A rod-like link keeps a palletizing robot's wrist level by tying it to a crank above the elbow.
- Two parallel pivots, 1,350 mm apart.
- At each end the link holds two 32907 tapered bearings (35×55×14), back to back against a 2 mm circlip for a 55 mm bore, and a 45×55×4 seal on the side of the neighbour.
- The crank's eye stands on the far side at one end, the wrist's on the near side at the other. Both are 3 mm from a link eye 40 mm wide.
- Opposite each neighbour, a cap of Ø82 closes the eye with four M5 screws on a Ø67 circle.
- When the forearm points 120° down, its steepest, the lower arm's round head of Ø278 comes under the link, in the same plane. Its centre is then 148 mm from the line of pivots and 363 mm along it from the crank's pivot. The link must clear it.
- Pull along the line of pivots: up to 12 kN in work, 28.5 kN in an emergency stop.
- The air is dusty, and weight up here costs payload. Make 300 a year.

The pull sets the section and the bearings set the ends. The body is 68 mm deep and 34 thick, with panels sunk 9 mm into each face. That leaves a 16 mm web between two edges, and takes metal from where it carries least.

Both ends are cranked down, so the middle runs 35 mm above the line of pivots. Its lower edge then passes the lower arm's head with 10 mm to spare, where a straight body would run 25 mm into it. In an emergency stop the rise adds 28.5 kN × 35 mm = 1.0 kN m of bending. With the direct pull it comes to about 61 MPa, which ductile iron bears easily.

Eyes 92 mm across leave 18.5 mm of metal round the bearings, enough for the cap screws. The body flares into them with 40 mm radii.

It is sand cast, parted along its middle, so both faces draw freely. Two ribs between the panels tie the edges together. Two plain holes in the web take the screws that hold the link while both eyes are bored.

CAD program (build123d, mm):

```python
"""Upper link."""

import math
from functools import cache
from typing import NamedTuple
from build123d import *

X = Vector(1, 0, 0)
Y = Vector(0, 1, 0)
FOREARM = 1350
EYE_D, EYE_WIDTH, EYE_GAP = 92, 40, 3
HORN_Y, UPPER_LINK_Y, CRANK_Y, REAR_LINK_Y, POST_Y = (68 + k * (EYE_WIDTH + EYE_GAP) for k in range(5))
STOCK = 3  # machining stock on castings
DRAFT = 1.5
LEAD_IN = 0.8
RIM_BREAK = 1
RIM_RUN_OUT = 0.4
CLAMPING_HOLE = 6.8
GRIP = 0.02  # interference of pressed bearing rings
PITCH = {3: 0.5, 4: 0.7, 5: 0.8, 6: 1, 8: 1.25, 10: 1.5, 12: 1.75, 16: 2, 20: 2.5, 24: 3}
TAP_DRILL = {3: 2.5, 4: 3.3, 5: 4.2, 6: 5, 8: 6.8, 10: 8.5, 12: 10.2, 16: 14, 20: 17.5, 24: 21}


class Holes(NamedTuple):
    """Like holes, from their mouths along one way."""
    points: list
    along: Vector
    d: float
    depth: float
    tap: int = 0
    thread: float = 0
    pitch: float = 0
    recess: tuple = (0, 0)  # counterbore: across, deep
    countersink: float = 0
    reamed: bool = False
    broken: float = 0  # chamfer at the mouth
    countersunk: float = 0  # chamfer in the floor of the counterbore


class Seat(NamedTuple):
    """A machined round face of a casting, with the bores in it or the spigot that it crowns."""
    at: tuple
    along: Vector  # into the metal
    face: float  # diameter faced
    cored: float = 0  # diameter of the cast hole
    bores: tuple = ()  # (diameter, depth), widest first
    spigot: tuple = ()  # diameter, height
    rim: float = 0  # diameter of the boss, if a chamfer is cut round it


class Pad(NamedTuple):
    """A machined oblong face of a casting; its length lies along x."""
    at: tuple
    along: Vector
    length: float
    width: float


def polar(radius, angle):
    return radius * math.cos(math.radians(angle)), radius * math.sin(math.radians(angle))


def ring(count, circle, first=0):
    return [polar(circle / 2, first + 360 * k / count) for k in range(count)]


def on_y(points, y, centre=(0, 0)):
    return [(centre[0] + u, y, centre[1] + v) for u, v in points]


def at_y(point, y):
    return point[0], y, point[1]


def tapped(points, along, screw, thread, depth=0, pitch=0):
    return Holes(points, along, screw - pitch if pitch else TAP_DRILL[screw], depth or thread + 3 * PITCH[screw], screw, thread, pitch or PITCH[screw])


def facing(at, way, x=None):
    """A place whose z points along way."""
    return Plane(at, x_dir=x or (Y if abs(way.X) > 0.9 else X), z_dir=way).location


LINK_BEARING = (35, 55, 14)
CIRCLIP = (49, 58, 2)
CIRCLIP_GROOVE = 2.15
CAP_CIRCLE = 67
CAP_SCREWS = ring(4, CAP_CIRCLE)
LINK_BORE = LINK_BEARING[1] - GRIP
NEAR, FAR = 0, 1


class Eye(NamedTuple):
    """An eye of the linkage, bored from its near face at y; outer is the face that takes the cap."""
    at: tuple
    y: float
    bore: float
    outer: int

    @property
    def seat(self):
        return Seat(at_y(self.at, self.y), Y, EYE_D + 4, 0, ((self.bore, EYE_WIDTH + 0.5),), rim=EYE_D)

    @property
    def back(self):
        return Seat(at_y(self.at, self.y + EYE_WIDTH), -Y, EYE_D + 4, 0, ((self.bore, LEAD_IN),), rim=EYE_D)

    @property
    def mouth(self):
        return (self.seat, self.back)[self.outer]

    @property
    def screws(self):
        return tapped(on_y(CAP_SCREWS, self.mouth.at[1], self.at), self.mouth.along, 5, 15, EYE_WIDTH)

    @property
    def groove_at(self):
        """The near wall of the circlip's groove."""
        return at_y(self.at, self.y + (EYE_WIDTH - CIRCLIP_GROOVE) / 2)


NOSE = (FOREARM, 0)
LINK_THICK, LINK_EDGE, PANEL_DEPTH = 34, 4, 9
UPPER_LINK_RISE, UPPER_LINK_KNEE, UPPER_LINK_DEPTH, UPPER_LINK_FLARE, UPPER_PANEL_WIDTH, UPPER_RIBS, UPPER_RIB = 35, 125, 68, 40, 40, (462, 878), 36
UPPER_LINK_HOLES = {"clamping": Holes(on_y([(90, 25), (FOREARM - 90, 25)], UPPER_LINK_Y), Y, CLAMPING_HOLE, EYE_WIDTH)}
UPPER_LINK_EYES = [Eye((0, 0), UPPER_LINK_Y, LINK_BORE, NEAR), Eye(NOSE, UPPER_LINK_Y, LINK_BORE, FAR)]


def side(y):
    """A sketch plane across the arm: its x is x, its y is the height."""
    return Plane.XZ.offset(-y)


def rims(solid, way):
    return [e for f in solid.faces().filter_by(GeomType.PLANE) if abs(f.normal_at().dot(way)) > 0.999 for e in f.edges()]


def drafted(sketch, way, length, edge=0, draft=DRAFT, mode=Mode.ADD, bevel=0):
    """Draws a sketch from the parting with draft, and rounds or bevels the far edge."""
    solids = []
    for face in sketch.faces():
        solid = Solid.extrude_taper(face if face.normal_at().dot(way) > 0 else -face, way * length, draft)
        far = max(solid.faces().filter_by(GeomType.PLANE), key=lambda f: f.center().dot(way))
        solids.append(solid.fillet(edge, far.edges()) if edge else solid.chamfer(bevel, None, far.edges()) if bevel else solid)
    add(solids, mode=mode)


def barrel(at, way, d, length, edge=0, mode=Mode.ADD):
    solid = Solid.make_cylinder(d / 2, length, Plane(facing(at, way)))
    add(solid.fillet(edge, rims(solid, way)) if edge else solid, mode=mode)


def spun(points, rounds=None):
    """A solid of revolution about z through (radius, z); rounds gives radii for the corners by their number."""
    face = Face(Wire.make_polygon([(r, 0, z) for r, z in points]))
    for k, radius in (rounds or {}).items():
        face = face.fillet_2d(radius, [face.vertices().sort_by_distance((points[k][0], 0, points[k][1]))[0]])
    return Solid.revolve(face, 360, Axis.Z)


def hole_cutter(holes):
    points = [(holes.d / 2, holes.depth), (0, holes.depth), (0, -1)]
    mouth = lambda r: [(r + holes.broken + 1, -1), (r, holes.broken)] if holes.broken else [(r, -1)]
    if holes.tap:
        ends = [(holes.tap / 2, holes.thread), (holes.d / 2, holes.thread)] if holes.thread < holes.depth else []
        points[0] = points[0] if ends else (holes.tap / 2, holes.depth)
        return spun([*points, *mouth(holes.tap / 2), *ends])
    if holes.recess[0]:
        r, deep = holes.recess[0] / 2, holes.recess[1]
        floor = [(holes.d / 2 + holes.countersunk, deep), (holes.d / 2, deep + holes.countersunk)] if holes.countersunk else [(holes.d / 2, deep)]
        return spun([*points, *mouth(r), (r, deep), *floor])
    if holes.countersink:
        return spun([*points, (holes.countersink / 2 + 1, -1), (holes.d / 2, (holes.countersink - holes.d) / 2)])
    return spun([*points, *mouth(holes.d / 2)])


def drill(*patterns):
    cutters = [(hole_cutter(holes), holes) for holes in patterns]
    add([cutter.moved(facing(p, holes.along)) for cutter, holes in cutters for p in holes.points], mode=Mode.SUBTRACT)


def machine(*cuts, stock=STOCK):
    """Takes the stock off seats and pads; each bore and spigot gets its lead-in, each rim its chamfer."""
    over = -stock - 1
    for cut in cuts:
        if isinstance(cut, Pad):
            cutter = Solid.make_box(cut.length, cut.width, -over, Plane((-cut.length / 2, -cut.width / 2, over)))
        elif cut.spigot:
            r, height = cut.spigot[0] / 2, cut.spigot[1]
            cutter = spun([(0, over), (cut.face / 2, over), (cut.face / 2, height), (r, height), (r, LEAD_IN), (r - LEAD_IN, 0), (0, 0)])
        else:
            mouth = cut.face / 2 or cut.bores[0][0] / 2 + LEAD_IN
            points, depth = [(0, over), (mouth, over), (mouth, 0)], LEAD_IN if cut.bores else 0
            if cut.bores and cut.face:
                points.append((cut.bores[0][0] / 2 + LEAD_IN, 0))
            for d, deep in cut.bores:
                points, depth = [*points, (d / 2, depth), *([(d / 2, deep)] if deep > depth else [])], deep
            cutter = spun([*points, (0, depth)])
        add(cutter.moved(facing(cut.at, cut.along)), mode=Mode.SUBTRACT)
        if isinstance(cut, Seat) and cut.rim:
            inner, outer = cut.rim / 2 - RIM_BREAK, cut.rim / 2 + RIM_RUN_OUT
            add(spun([(inner - 1, -1), (outer, -1), (outer, outer - inner)]).moved(facing(cut.at, cut.along)), mode=Mode.SUBTRACT)


def link_body(outline, panels, eyes):
    """A flat link about its parting, with a sunk panel in each face and a boss at each eye."""
    middle = eyes[0].y + EYE_WIDTH / 2
    for way in (Y, -Y):
        drafted(side(middle) * outline, way, LINK_THICK / 2, LINK_EDGE)
        if panels:
            drafted(side(middle + way.Y * LINK_THICK / 2) * panels, -way, PANEL_DEPTH, 4, 12, Mode.SUBTRACT)
    for way in (Y, -Y):
        with BuildSketch(side(middle)) as bosses:
            with Locations(*(eye.at for eye in eyes)):
                Circle(EYE_D / 2 + 0.6)
        drafted(bosses.sketch, way, EYE_WIDTH / 2 + STOCK)


def cranked_band(depth, start, end):
    """The stretch of the upper link between two x, with round ends."""
    knees = [(0, 0), (UPPER_LINK_KNEE, UPPER_LINK_RISE), (FOREARM - UPPER_LINK_KNEE, UPPER_LINK_RISE), (FOREARM, 0)]
    point = lambda x: (x, UPPER_LINK_RISE * min(x / UPPER_LINK_KNEE, 1, (FOREARM - x) / UPPER_LINK_KNEE))
    inner = [k for k in knees if start < k[0] < end]
    with BuildSketch() as band:
        if inner:
            with BuildLine():
                FilletPolyline(point(start), *inner, point(end), radius=70)
                offset(amount=depth / 2)
            make_face()
        else:
            with Locations(point((start + end) / 2)):
                SlotCenterToCenter(end - start, depth)
    return band.sketch


@cache
def upper_link_casting():
    gap = (UPPER_RIB + UPPER_PANEL_WIDTH) / 2
    stretches = ((85, UPPER_RIBS[0] - gap), (UPPER_RIBS[0] + gap, UPPER_RIBS[1] - gap), (UPPER_RIBS[1] + gap, FOREARM - 85))
    band, panels = cranked_band(UPPER_LINK_DEPTH, 0, FOREARM), Sketch() + [cranked_band(UPPER_PANEL_WIDTH, *s) for s in stretches]
    with BuildSketch() as outline:  # it flares into the eyes
        add(band)
        with Locations(*(eye.at for eye in UPPER_LINK_EYES)):
            Circle(EYE_D / 2 - 1)
        fillet(outline.vertices().filter_by(lambda v: 10 < min(v.X, FOREARM - v.X) < EYE_D / 2), UPPER_LINK_FLARE)
    with BuildPart() as link:
        link_body(outline.sketch, panels, UPPER_LINK_EYES)
    return link.part


def machine_eyes(eyes):
    for eye in eyes:
        machine(eye.seat, eye.back)
        drill(eye.screws)
        if eye.bore == LINK_BORE:
            barrel(eye.groove_at, Y, CIRCLIP[1], CIRCLIP_GROOVE, mode=Mode.SUBTRACT)


casting = upper_link_casting()
with BuildPart() as link:
    add(casting)
    machine_eyes(UPPER_LINK_EYES)
    drill(*UPPER_LINK_HOLES.values())

result = link.part
```
